- Job: one of ten equal plates, stacked along the wheel axis, that keep the hanging body of a small two-wheeled robot upright.
- Datum: the wheel axis; y is up, x fore and aft.
- The stack must give at least 0.038 N m about the axis when the body is swung through 90 degrees.
- Stack length: 30 mm, give or take 1.5.
- Two 2.5 mm screws run through the stack at x = ±12, y = -31.
- Plastic pegs, 6 mm across, enter the stack from both ends at x = 0, y = -32.5; the plates must slide on them.
- Room: within 41 mm of the axis (the belly's inside), below y = -23 (motors), and 27 mm fore and aft.
- Indoor use, damp floors now and then.
- 300,000 a year.

The torque depends on weight times depth, so the plate fills the bottom of the belly: a slice of a 40.5 mm radius disc, 50 mm long, cut off 25 mm below the axis. That gives 590 mm² of steel with its centre about 31.6 mm down. At 3 mm thick a plate weighs 13.9 g, and ten give 0.139 x 9.81 x 0.0316 = 0.043 N m.

Mild steel strip, pierced and blanked in one tool, is the cheapest weight at 300,000 a year. Ten plates of 3 mm make up the stack's 30 mm, and the 3 mm screw holes are then no smaller than the sheet is thick, which spares the punches. The hole for the pegs is 6.3 mm, so the plates slide on them. The corners are rounded to 2 mm. Zinc plating keeps off rust.

The model, in build123d:

```python
"""Ballast plate."""

import functools
from build123d import *

SLIP = 0.3  # play of the plates on the pegs
BALLAST_R = 40.5
BALLAST_TOP = -25
BALLAST_W = 50
BALLAST_T = 3
BALLAST_SCREWS = ((-12, -31), (12, -31))
BALLAST_PEG = (0, -32.5)
PEG_D = 6
BALLAST_HOLE, BALLAST_CORNER = 3, 2


@functools.cache
def make_ballast_plate():
    with BuildPart() as plate:
        with BuildSketch() as blank:
            Circle(BALLAST_R)
            with Locations((0, BALLAST_TOP)):
                Rectangle(BALLAST_W, BALLAST_R, align=(Align.CENTER, Align.MAX), mode=Mode.INTERSECT)
            fillet([v for v in blank.vertices() if abs(v.X) > 1], BALLAST_CORNER)
            with Locations(*BALLAST_SCREWS):
                Circle(BALLAST_HOLE / 2, mode=Mode.SUBTRACT)
            with Locations(BALLAST_PEG):
                Circle((PEG_D + SLIP) / 2, mode=Mode.SUBTRACT)
        extrude(amount=BALLAST_T)
    return plate.part


result = make_ballast_plate()
```
